We need the shaft for the idle track wheel of a small building-block robot. It turns in two plastic beams, 9.8 mm thick and 30 mm apart between centres, with 6.1 mm round bores. Measured from the outer face of the first beam, where the bore has a counterbore 7.2 mm wide and 0.85 deep, the far beam ends at 39.8 mm. Between the beams the shaft carries a wheel and a spacer on each side of it, all with square holes 5 mm across flats whose corners are rounded to 5.89 mm; they must turn with it and stay put, yet come off by hand. The track pulls the wheel with up to 18 N at 100 rpm, dry and indoors. Quantity is 40,000 a year.

The shaft has to turn in round holes and lock in square ones, so it is a square with rounded corners: 5.9 mm over the corners, which leaves 0.2 mm in the bores, and 4.95 across the flats. A small rib on each of two flats brings that to 5.1 mm, so wheel and spacers grip by 0.1 mm instead of fitting tight all over.

A head of 7 by 0.85 mm sinks into the counterbore and stops the shaft on one side. The shank ends at 39.9 mm, level with the far beam, and has a lead-in for threading.

Bending is 18 x 30 / 4 = 135 N mm. With a section modulus of about 12 mm³ that is 11 MPa, low for moulded nylon with 30% glass. So the other two flats can have flutes about 1.3 mm deep, which even out the section and limit sink.

The part in build123d (millimetres):

```python
"""Axle 40."""

from build123d import *

GRID = 10
COLLAR_D = 7
AXLE_FLATS = 5
AXLE_D = 5.9
AXLE_PLAY = 0.05  # comes off a shank's flats, so that only its corners and ribs grip
GRIP_RIB_D, AXLE_GRIP = 0.6, 0.1  # two ribs along each square shank, and their interference in its hole
FLUTE_W, FLUTE_DEEP = 1.6, 1.3
AXLE_HEAD_L = 0.85
LEAD_IN = 0.4
LOW = (Align.CENTER, Align.CENTER, Align.MIN)


def turned(*profile):
    """A solid of revolution about z through the points (r, z)."""
    with BuildPart() as body:
        with BuildSketch(Plane.XZ):
            Polygon(*profile, align=None)
        revolve(axis=Axis.Z)
    return body.part


def square_shank(start, end, fluted=True):
    """Axle stock along z, with a lead-in at each end and a rib on each x flat."""
    r, flats, rib = AXLE_D / 2, AXLE_FLATS - AXLE_PLAY, (AXLE_FLATS + AXLE_GRIP - GRIP_RIB_D) / 2
    with BuildPart() as shank:
        add(turned((0, start), (r - 2 * LEAD_IN, start), (r, start + 2 * LEAD_IN), (r, end - 2 * LEAD_IN), (r - 2 * LEAD_IN, end), (0, end)))
        with BuildSketch(Plane.XY.offset(start)):
            Rectangle(flats, flats)
            with GridLocations(2 * rib, 0, 2, 1):
                Circle(GRIP_RIB_D / 2)
        extrude(amount=end - start, mode=Mode.INTERSECT)
        if fluted:
            with BuildSketch(Plane.XY.offset(start)):
                with GridLocations(0, flats, 1, 2):
                    SlotOverall(2 * FLUTE_DEEP, FLUTE_W, rotation=90)
            extrude(amount=end - start, mode=Mode.SUBTRACT)
    return shank.part


length = 4 * GRID

with BuildPart() as axle:
    add(square_shank(-GRID, length - 0.1))
    split(bisect_by=Plane.XY)
    Cylinder(COLLAR_D / 2, AXLE_HEAD_L, align=LOW)

result = axle.part
```
